- Holds two motor mounts on the end of a drone's arm, one above and one below.
- Datum: where the rotor axis crosses the tube's axis; x points outward, z up.
- The arm is a 60 mm carbon tube that ends at x 26, with a 5.2 mm hole in its top at x −48.
- The mounts straddle the part: 68.2 mm between cheeks, x ±28, roofs at z ±60. M5 screws come through the cheeks at x ±14, z ±26.
- A flat cover closes the outer end at x 28.
- Room: motor controllers begin at x −98, and cable plugs stand 44.5 mm to each side.
- Load: 730 N upward; with one motor stopped, 36 N m about the rotor axis.
- It must not turn or slide on the tube, and must come off for repair.
- Rain and vibration; 480 a year.

A carbon tube dislikes local pressure, so the grip is long: a 60.1 mm bore over 94 mm, from the cover back to x −66. The clamp is milled from 7075-T6, bored in one pass and slit last, so that the bore stays round.

The body is 68 mm wide and slides between the cheeks, which leaves 4 mm walls beside the tube. The 13 mm deep M5 threads for the mounts lie 26 mm above and below the axis, in the corners, where they miss the bore.

Below, a 20 mm wide lug with a 1.5 mm slit takes two M5 clamp screws. Closing the bore by 0.1 mm uses only 0.3 mm of the slit. The lug ends at z −56, 4 mm short of the lower mount's roof. Friction should not be the only hold, so an M5 dog screw in the top enters the tube's hole. Inboard of the mounts the corners are rounded off to save weight.

The model, in build123d:

```python
"""Pod clamp."""

import math
from build123d import *

POD_L, POD_W, POD_H, POD_R, POD_BORE, POD_NECK_X, POD_NECK_R = 56, 68, 72, 8, 60.1, -66, 33
POD_LUG, POD_SLIT, POD_CLAMP_Z, POD_CLAMP_X, DOG_X = (20, 56, 7.5), 1.5, -49, (-48, 0), -48  # clamp lug and dog screw
CHEEK_SCREW = (14, 26)
CLEAR = {3: 3.4, 4: 4.5, 5: 5.5, 6: 6.6, 8: 9, 12: 12.5}
SIDES = (1, -1)
QUARTERS = [(1, 1), (-1, 1), (-1, -1), (1, -1)]
UNDER = (Align.CENTER, Align.CENTER, Align.MAX)
X, Y, Z = Vector(1, 0, 0), Vector(0, 1, 0), Vector(0, 0, 1)


def blend(before, corner, after, radius):
    """Start, middle and end of the arc that rounds a corner."""
    a, b = (before - corner).normalized(), (after - corner).normalized()
    half = math.radians(a.get_angle(b)) / 2
    return corner + a * (radius / math.tan(half)), corner + (a + b).normalized() * (radius / math.sin(half) - radius), corner + b * (radius / math.tan(half))


def outline(corners, radius=0):
    """A face through corners (x, y) or (x, y, radius of that corner)."""
    points = [Vector(c[0], c[1]) for c in corners]
    radii = [c[2] if len(c) > 2 else radius for c in corners]
    if sum(p.cross(q).Z for p, q in zip(points, points[1:] + points[:1])) < 0:
        points, radii = points[::-1], radii[::-1]
    arcs = [blend(points[k - 1], p, points[(k + 1) % len(points)], r) if r else (p, p, p) for k, (p, r) in enumerate(zip(points, radii))]
    edges = []
    for arc, r, following in zip(arcs, radii, arcs[1:] + arcs[:1]):
        if r:
            edges.append(Edge.make_three_point_arc(*arc))
        if (following[0] - arc[2]).length > 1e-6:
            edges.append(Edge.make_line(arc[2], following[0]))
    return Face(Wire(edges))


def four(x, y):
    return [(sx * x, sy * y) for sx, sy in QUARTERS]


def holes(d, depth, places):
    """Flat-bottomed holes that go in from each (point, outward direction)."""
    add([Solid.make_cylinder(d / 2, depth, Plane(origin=at, z_dir=-Vector(way))) for at, way in places], mode=Mode.SUBTRACT)


def box_window(x0, x1, y0, y1, radius=8):
    return outline([(x0, y0), (x1, y0), (x1, y1), (x0, y1)], radius)


CHEEK_TAPS = [((x, s * POD_W / 2, z), Y * s) for x, z in four(*CHEEK_SCREW) for s in SIDES]
POD_CLAMP_SCREWS = [((x, POD_LUG[0] / 2, POD_CLAMP_Z), Y) for x in POD_CLAMP_X]
POD_DOG = [((DOG_X, 0, POD_H / 2), Z)]

def section(x, corner):
    width, drop, root = POD_LUG
    face = (outline(four(POD_W / 2, POD_H / 2), corner) + box_window(-width / 2, width / 2, -drop, 0, 2)).face()
    return Plane.YZ.offset(x) * face.fillet_2d(root, [v for v in face.vertices() if abs(abs(v.X) - width / 2) < 1e-6 and v.Y > -POD_H / 2 - 1])

with BuildPart() as clamp:
    extrude(section(-POD_L / 2, POD_R), POD_L, dir=X)
    extrude(section(POD_NECK_X, POD_NECK_R), -POD_NECK_X - POD_L / 2, dir=X)
    holes(POD_BORE, POD_L / 2 - POD_NECK_X, [((POD_L / 2, 0, 0), X)])
    Box(-3 * POD_NECK_X, POD_SLIT, POD_H, align=UNDER, mode=Mode.SUBTRACT)
    holes(5, 13, CHEEK_TAPS)
    holes(5, POD_LUG[0], POD_CLAMP_SCREWS)
    holes(CLEAR[5], POD_LUG[0] / 2, POD_CLAMP_SCREWS)
    holes(5, POD_H / 2, POD_DOG)

result = clamp.part
```
